- Carries a robot joint's torque from its gear to the next link: 281 N m lasting, 459 N m peak.
- Datum: the link's face, z = 0. The link has a pilot bore Ø116, 4 mm deep, twelve M5 threads 9 mm deep on Ø130, and a Ø3 dowel on the same circle, 7.5° from a thread, standing out 2 mm.
- Gear: face at z = 12, Ø112 outside, register bore Ø84, twelve M5 threads on Ø98, midway between the link's.
- An input bearing Ø52 x 7 fills z = 7 to 14, with a 2.4 mm spring washer below it.
- A Ø20 wire tube is bonded in the centre.
- The housing, Ø150, ends at z = 12.5. The joint arrives closed: the link's bolts can be tightened only from outside, through a 6.5 mm gap below that end.
- A rubber ring needs a Ø144 step at the gap's lower edge.
- 800 a year.

Nobody can insert the link's bolts once the joint is closed, so they are started in the link first. Twelve Ø10 keyholes pass over their heads, and 5.5 mm slots lead 10° round to the seats. A groove for the dowel ends the turn there.

With 7 kN a bolt and a friction of 0.1, the joint holds 12 × 7,000 × 0.1 × 0.065 = 546 N m, against 459. Beside the slot each Ø9 washer bears on only about 29 mm², or 240 MPa. That is the yield of 6061, so the flange is 7075-T6.

The land under the washers is 7.2 mm thick. The gear's screws enter from the link's side, with their heads sunk. On their smaller circle 7 kN each would hold only 412 N m, so they must be of class 10.9 and tightened to 9 kN: 12 × 9,000 × 0.1 × 0.049 = 529 N m. A Ø52 seat takes bearing and washer, and a Ø84 boss centres the gear.

The part is round, so it is turned from both sides, then drilled and milled. Two small index holes mark the rim.

The part in CadQuery (millimetres):

```python
"""Large output flange. The origin is the joint's: the link's face, the brief's z = 0, lies at z = -99 here."""

from math import cos, radians, sin
import cadquery as cq

CLEAR = {2: 2.4, 2.5: 2.9, 3: 3.4, 4: 4.5, 5: 5.5, 6: 6.6, 8: 9, 10: 11}
SINK = {3: 6, 4: 7.6, 5: 9.2, 6: 11}  # counterbores
KEYHOLE = {3: 6.8, 4: 8.5, 5: 10}  # passes head and washer
BAYONET = 10  # degrees from there to the bolt's seat
SLIP = 0.02  # off the radius of a turned or bonded seat
PILOT_SLIP = 0.045  # off the radius of a pilot in a wide or milled bore
LEAD = 0.5  # lead-in chamfer
PILOT_H = 3
DOWEL_D = 3
DOWEL_ROOM = 2.5
DOWEL_PLAY = 0.1  # across its groove in an output flange

# z runs along the joint's axis toward the cap, x along the port; radii unless named otherwise.
tube = 10  # centre tube
tube_wall = 1.5
r = 75  # at the seams
face = 99  # -z of the output face
rim = 6  # width of the flange's bright rim
seam = 6.5  # width of the seam ring
m = 5  # thread of the screw circles
n = 12  # screws in each
bolts = 65  # flange to the next link
spline_bolts = 49  # flange to circular spline
lengths = (16, 16, 20, 25)  # of the screws in the three circles, and of a tube spigot's
pilot = 58
race = 56
mesh = 41  # pitch circle
journal = 20  # bore of the input bearings
washer = (23, 0.7, 2.4, 100)  # their wave washer: inner radius, thickness, working height, newtons

SEAM_T, SEAM_SEAT = 3, 1.2  # the step that takes a seam ring
BEARING_W = 7
SPLINE_PILOT = 2
MARK_D, MARK_DEEP, MARK_ANGLES = 2, 2, (10, 190)  # index holes in a flange's rim

flange_z = rim + seam - 0.5 - face  # the gear stands here
land_z = rim + SEAM_SEAT - face  # under the washers of the flange's bolts
bearing = journal + 6
pitch = 360 / n
dowel_angle = pitch / 4
front_bearing_z = flange_z + SPLINE_PILOT - BEARING_W
spline_head_z = flange_z + 1.5 * m - lengths[1]


def polar(r, angle):
    return r * cos(radians(angle)), r * sin(radians(angle))


def radial(r, angle, z):
    """A plane that looks outward from a cylinder about Z."""
    return cq.Plane(origin=(*polar(r, angle), z), xDir=(0, 0, 1), normal=(*polar(1, angle), 0))


def bayonet_slot(width, depth, angle=0):
    """The way that a bolt or the dowel takes in a flange, up to its seat at this angle."""
    start, middle = angle - BAYONET, angle - BAYONET / 2
    inner, outer = bolts - width / 2, bolts + width / 2
    (x0, y0), (dx0, dy0) = polar(bolts, start), polar(width / 2, start - 90)
    (x1, y1), (dx1, dy1) = polar(bolts, angle), polar(width / 2, angle + 90)
    return (
        cq.Workplane("XY", origin=(0, 0, -face))
        .moveTo(*polar(outer, start))
        .threePointArc(polar(outer, middle), polar(outer, angle))
        .threePointArc((x1 + dx1, y1 + dy1), polar(inner, angle))
        .threePointArc(polar(inner, middle), polar(inner, start))
        .threePointArc((x0 + dx0, y0 + dy0), polar(outer, start))
        .close()
        .extrude(depth)
    )


low, top = -face - PILOT_H, flange_z + SPLINE_PILOT
floor = front_bearing_z - washer[2]
pilot_r, inner_r = pilot - PILOT_SLIP, mesh + 1 - SLIP

flange_outside = [
    (pilot_r - LEAD, low), (pilot_r, low + LEAD), (pilot_r, -face), (r, -face), (r, rim - face), (r - SEAM_T, rim - face),
    (r - SEAM_T, land_z - 0.3), (r - SEAM_T - 0.3, land_z), (race, land_z), (race, flange_z),
    (inner_r, flange_z), (inner_r, top - 0.3), (inner_r - 0.3, top),
]
flange_inside = [
    (tube - tube_wall, low), (tube - tube_wall, low + 1), (tube, low + 1), (tube, floor - 0.3), (tube + 0.3, floor),
    (bearing + SLIP, floor), (bearing + SLIP, top - LEAD), (bearing + LEAD, top),
]

flange = (
    cq.Workplane("XZ")
    .polyline(flange_outside + flange_inside[::-1])
    .close()
    .revolve(360, (0, 0, 0), (0, 1, 0))
)

# Keyholes and the slots from there to the bolts' seats
keyholes = (
    cq.Workplane("XY", origin=(0, 0, -face))
    .polarArray(bolts, -BAYONET, 360, n)
    .circle(KEYHOLE[m] / 2)
    .extrude(land_z + face)
)
flange = flange.cut(keyholes)
slot = bayonet_slot(CLEAR[m], land_z + face)
for k in range(n):
    flange = flange.cut(slot.rotate((0, 0, 0), (0, 0, 1), k * pitch))

# Screws to the circular spline
flange = (
    flange.faces("<Z")
    .workplane(origin=(0, 0, 0))
    .polarArray(spline_bolts, pitch / 2, 360, n)
    .cboreHole(CLEAR[m], SINK[m], spline_head_z - low)
)

# Dowel groove
flange = flange.cut(bayonet_slot(DOWEL_D + DOWEL_PLAY, DOWEL_ROOM, dowel_angle))

# Index marks
for a in MARK_ANGLES:
    mark = cq.Workplane(radial(r - MARK_DEEP, a, rim / 2 - face)).circle(MARK_D / 2).extrude(MARK_DEEP + 1)
    flange = flange.cut(mark)

result = flange
```
